- Holds the nozzles, lamp, air valve, buttons and cover of a pool-wall swimming unit, and baffles suction behind the cover.
- Datum: pot axis, z = 0 at wall face, y up; mm.
- Balls of radius 35 at (±85, 0, −54); retainer screws 47.5 from their axes.
- Below them, ABS jets 48 across where they rise from a flat roof at z = −113, tips at −86.
- Cover stands on z = −56, with screws at radius 138: 90°, −10°, 190°, 270°.
- Lamp: 44 body on the axis, screws at y = ±38.
- Air plug at (0, −90): thread 24 × 3, cone closing an 8 bore at z = −77. One 13 hose in, one 10 hose to each nozzle.
- Buttons: 32 across at (±66, −76), quarter-turn lugs.
- Throttle neck: 20 across at (0, 97.5), on a barrel 83 across with its top at z = −78.
- Ten floor screws, heads 11.4 across, driven from the pool once this part is in place, before the sleeve goes in: (±133.9, 7), (±109.4, 94.1), (±36.8, 148.9), (±19.4, 36.5), (±37.5, −5).
- Pot floor at z = −167; surrounding sleeve of radius 150.4.
- A 500 N kick on the front.
- 2,000 yearly.

So many seats in fixed relation are cheapest in one moulding. ABS cements straight onto the ABS jets.

The base is a 3.5 mm disc of radius 149. It leaves 1.4 to the sleeve, so little water gets past and the cover's slots draw gently. Notches at its edge and holes further in let a screwdriver through to the floor screws.

Behind it hang two ball sockets with pockets of radius 35.05, which slide over the jets. Each has a hose tail that lets air in beside the jet.

A kick would bend a thin disc. Ribs therefore run from three of the cover's four screws and the air valve to the sockets and to two hollow posts. The posts end 0.3 above the pot's floor and touch only under load. Even if one post took all 500 N, its 180 mm² would see 2.8 MPa.

The wells open toward the pool and the ribs toward the back, so the mould draws straight. Only the air valve's thread is tapped afterwards.

CAD program (CadQuery, mm):

```python
"""Carrier."""

from math import atan2, cos, degrees, hypot, radians, sin, tan
import cadquery as cq

DRAFT = 0.6
SLOPE = tan(radians(DRAFT))
WALL = 4
PILOT = 4.8
SMALL_PILOT = 3.4
FLOOR = -167
PORT_Y = 97.5
NOZZLE_X = 85
ARCH_Y = (PORT_Y**2 - NOZZLE_X**2) / (2 * PORT_Y)
CHANNEL_TOP = -113
FLOOR_SCREWS = [(134, -2), (137, 37), (142, 75), (31.5, 52), (41, -24)]  # radius and angle about (0, ARCH_Y), each side
BARREL_TOP = -78
JET_TIP = -86
JET_R = 24
CARRIER_TOP, CARRIER_R = -56, 149  # it baffles the cover's slots, which so draw at under 0.5 m/s (EN 13451-3)
POST = (45, -126)
CARRIER_BACK = CARRIER_TOP - 3.5
BALL_R = 35
BALL_Z = -54
SEAT_Z = BALL_Z + 4.4
SEAT_R = 37.3
SEAT_W = 4
SOCKET_R = 32.7
SOCKET_FLOOR = JET_TIP - 8
RETAINER_SCREW_R = 47.5
NOZZLE_AIR = 34.5  # below each nozzle's axis
LAMP_EAR = 38
AIR_Y = -90
AIR_THREAD = 24
AIR_BORE = 21
AIR_TOP = -30
AIR_TAPPED = 20
AIR_SEAT = -77
AIR_SEAL = -65
AIR_OUTLET = 11.8
AIR_LAND = 19.4
BUTTON_X = 66
BUTTON_Y = -76
BUTTON_D = 32
COVER_SCREW_R, COVER_SCREWS = 138, [90, -10, 190, 270]


def polar(r, angle, y=0):
    return r * cos(radians(angle)), y + r * sin(radians(angle))


FLOOR_SPOTS = [polar(r, a, ARCH_Y) for r, angle in FLOOR_SCREWS for a in (angle, 180 - angle)]
COVER_SPOTS = [polar(COVER_SCREW_R, angle) for angle in COVER_SCREWS]
POST_SPOTS = [(-POST[0], POST[1]), POST]
NOZZLE_SPOTS = [(-NOZZLE_X, 0), (NOZZLE_X, 0)]
BUTTON_SPOTS = [(-BUTTON_X, BUTTON_Y), (BUTTON_X, BUTTON_Y)]
LAMP_SPOTS = [(0, -LAMP_EAR), (0, LAMP_EAR)]
RETAINER_SPOTS = [(x + polar(RETAINER_SCREW_R, 45 + 90 * k)[0], polar(RETAINER_SCREW_R, 45 + 90 * k)[1]) for x, _ in NOZZLE_SPOTS for k in range(4)]
NIPPLE_SPOTS = [(x, -NOZZLE_AIR) for x, _ in NOZZLE_SPOTS]


def placed(body, spots):
    """A copy of the body at each spot."""
    return cq.Workplane("XY").pushPoints(spots).eachpoint(lambda spot: body.val().moved(spot))


def turned(*corners):
    """A solid about Z from the corners (r, z) of its section."""
    return cq.Workplane("XZ").polyline(corners).close().revolve(360, (0, 0, 0), (0, 1, 0))


def rod(d, z0, z1):
    return turned((0, z0), (d / 2, z0), (d / 2, z1), (0, z1))


def peg(d, z0, z1):
    """A drafted boss or core pin, d across at z0 and narrowing toward z1."""
    return turned((0, z0), (d / 2, z0), (d / 2 - abs(z1 - z0) * SLOPE, z1), (0, z1))


def flare(d, z0, z1):
    """The same, d across at its narrow end z0."""
    return peg(d + 2 * abs(z1 - z0) * SLOPE, z1, z0)


def drafted(outline, z0, z1):
    """The outline at z0, narrowing toward z1."""
    return cq.Workplane("XY", origin=(0, 0, z0)).placeSketch(outline).extrude(z1 - z0, taper=DRAFT)


def lug(root, height, start, sweep, r):
    """A curved, drafted rib about Z."""
    tip = 1.6 - abs(height) * SLOPE
    return (
        cq.Workplane("XZ")
        .polyline([(r - 1.7, root), (r + 1.7, root), (r + tip, root + height), (r - tip, root + height)])
        .close()
        .revolve(sweep, (0, 0, 0), (0, 1, 0))
        .rotate((0, 0, 0), (0, 0, 1), start)
    )


def nipple(d, root, tip):
    """A hose tail that points away from its root."""
    way = 1 if tip > root else -1
    return turned((0, root), (d / 2 + 0.2, root), (d / 2, tip - 2 * way), (d / 2 - 0.4, tip), (0, tip))


def carrier_wells():
    """The two ball sockets and the air valve's bore."""
    socket = (
        cq.Workplane("XY")
        .sphere(BALL_R + 0.05, angle1=-90, angle2=0)
        .translate((0, 0, BALL_Z))
        .union(flare(2 * BALL_R + 0.1, BALL_Z, SEAT_Z))
        .union(peg(2 * SOCKET_R, BALL_Z - 12, SOCKET_FLOOR))
    )
    bore = turned(
        (0, AIR_TOP),
        (AIR_BORE / 2 + 0.35, AIR_TOP),
        (AIR_BORE / 2 + 0.05, AIR_SEAL + 7),
        (AIR_LAND / 2 + 0.3, AIR_SEAL + 5),
        (AIR_LAND / 2 + 0.12, AIR_SEAT),
        (0, AIR_SEAT),
    ).union(peg(8, AIR_SEAT, AIR_SEAT - 22))
    return cq.Workplane("XY").union(placed(socket, NOZZLE_SPOTS)).union(placed(bore, [(0, AIR_Y)]))


def web(start, end):
    """A rib on the carrier's back."""
    dx, dy = end[0] - start[0], end[1] - start[1]
    tip = 3 / 2 - abs(BARREL_TOP - CARRIER_BACK) * SLOPE
    across = cq.Plane(origin=(start[0], start[1], 0), xDir=(-dy, dx, 0), normal=(dx, dy, 0))
    return (
        cq.Workplane(across)
        .polyline([(-3 / 2, CARRIER_BACK), (3 / 2, CARRIER_BACK), (tip, BARREL_TOP), (-tip, BARREL_TOP)])
        .close()
        .extrude(hypot(dx, dy))
    )


top, back, pot = CARRIER_TOP, CARRIER_BACK, SOCKET_FLOOR
rim_screws = [spot for spot in FLOOR_SPOTS if hypot(*spot) > CARRIER_R - 10]
outline = cq.Sketch().circle(CARRIER_R)
for x, y in rim_screws:  # the screwdriver's way to the floor
    outline = outline.push([(x * 1.05, y * 1.05)]).slot(0.1 * hypot(x, y), 13, degrees(atan2(y, x)), mode="s").reset()
carrier = drafted(outline.clean(), back, top)

# ball sockets, cemented over the jets
socket = turned(
    (0, back),
    (BALL_R + 3.5, back),
    (SOCKET_R + 3.6, BALL_Z - 14),
    (SOCKET_R + 3.2, pot - 3.5),
    (JET_R + 4.4, pot - 3.5),
    (JET_R + 4.2, CHANNEL_TOP),
    (0, CHANNEL_TOP),
)
carrier = (
    carrier.union(placed(socket, NOZZLE_SPOTS))
    .union(placed(peg(2 * SEAT_R - 0.3, top, SEAT_Z - SEAT_W / 2), NOZZLE_SPOTS))  # centres the retainer and backs the ring
    .union(placed(peg(10, back, pot - 3.5), NIPPLE_SPOTS))
    .union(placed(nipple(8, pot - 3.5, pot - 17), NIPPLE_SPOTS))
    .union(placed(peg(22, back, FLOOR + 0.3), POST_SPOTS))  # two posts stand just clear of the wall housing's floor
    .union(lug(back, BARREL_TOP - back, 190, 160, COVER_SCREW_R))
)
for side, post in zip((-1, 1), POST_SPOTS):  # ribs take a kick on the cover to the sockets and posts
    carrier = (
        carrier.union(web((side * 8, AIR_Y + 8), (side * NOZZLE_X, 0)))
        .union(web((side * 8, AIR_Y - 8), post))
        .union(web(COVER_SPOTS[1 if side > 0 else 2], (side * NOZZLE_X, 0)))
    )
carrier = (
    carrier.union(web(COVER_SPOTS[3], (0, AIR_Y - 11)))
    .cut(placed(peg(15, top, FLOOR + WALL), POST_SPOTS))
    .union(placed(peg(9, back, top - 15), RETAINER_SPOTS + LAMP_SPOTS))
    .cut(placed(peg(SMALL_PILOT + 0.2, top, top - 15), RETAINER_SPOTS + LAMP_SPOTS))
    .union(placed(peg(12, back, BARREL_TOP), COVER_SPOTS))
    .cut(placed(peg(PILOT + 0.2, top, BARREL_TOP), COVER_SPOTS))
    .cut(placed(peg(2 * JET_R + 0.8, CHANNEL_TOP, pot), NOZZLE_SPOTS))
)

# air valve
valve = [(0, AIR_Y)]
outlets = [(-AIR_OUTLET, AIR_Y), (AIR_OUTLET, AIR_Y)]
cores = [(-AIR_OUTLET - 0.9, AIR_Y), (AIR_OUTLET + 0.9, AIR_Y)]
carrier = (
    carrier.union(placed(flare(29.6, AIR_TOP, top), valve))
    .union(placed(peg(26, back, AIR_SEAT - 3.5), valve))
    .union(placed(nipple(11, AIR_SEAT - 3.5, AIR_SEAT - 22), valve))
    .union(placed(peg(9.4, back, AIR_SEAT - 3.5), outlets))
    .union(placed(nipple(8, AIR_SEAT - 3.5, AIR_SEAT - 17), outlets))
    .cut(placed(peg(5.5, AIR_SEAT - 17, AIR_SEAL - 3), outlets))
    .cut(placed(peg(3, AIR_SEAL - 3, back), cores))  # cores the boss beside the O-ring's land
    .cut(placed(rod(AIR_THREAD, AIR_TOP, AIR_TOP - AIR_TAPPED), valve))
    .cut(carrier_wells())
    .cut(placed(peg(5.5, pot - 17, back), NIPPLE_SPOTS))  # each air tail breaks into its socket's wall
)

# bayonet holes
notches = cq.Sketch().rect(9, BUTTON_D + 6).vertices().fillet(1).reset()
stops = [(x + side * (BUTTON_D / 2 + 2), y - side * 6.1) for x, y in BUTTON_SPOTS for side in (1, -1)]
carrier = (
    carrier.cut(placed(peg(BUTTON_D + 0.5, top, back), BUTTON_SPOTS))
    .cut(placed(drafted(notches, top, back), BUTTON_SPOTS))
    .union(placed(peg(4, back, back - 3), stops))  # stops for the lugs
    .cut(peg(45, top, back))  # lamp
    .cut(placed(peg(20.6, top, back), [(0, PORT_Y)]))
    .cut(placed(peg(13, top, back), [spot for spot in FLOOR_SPOTS if spot not in rim_screws]))
)

result = carrier
```
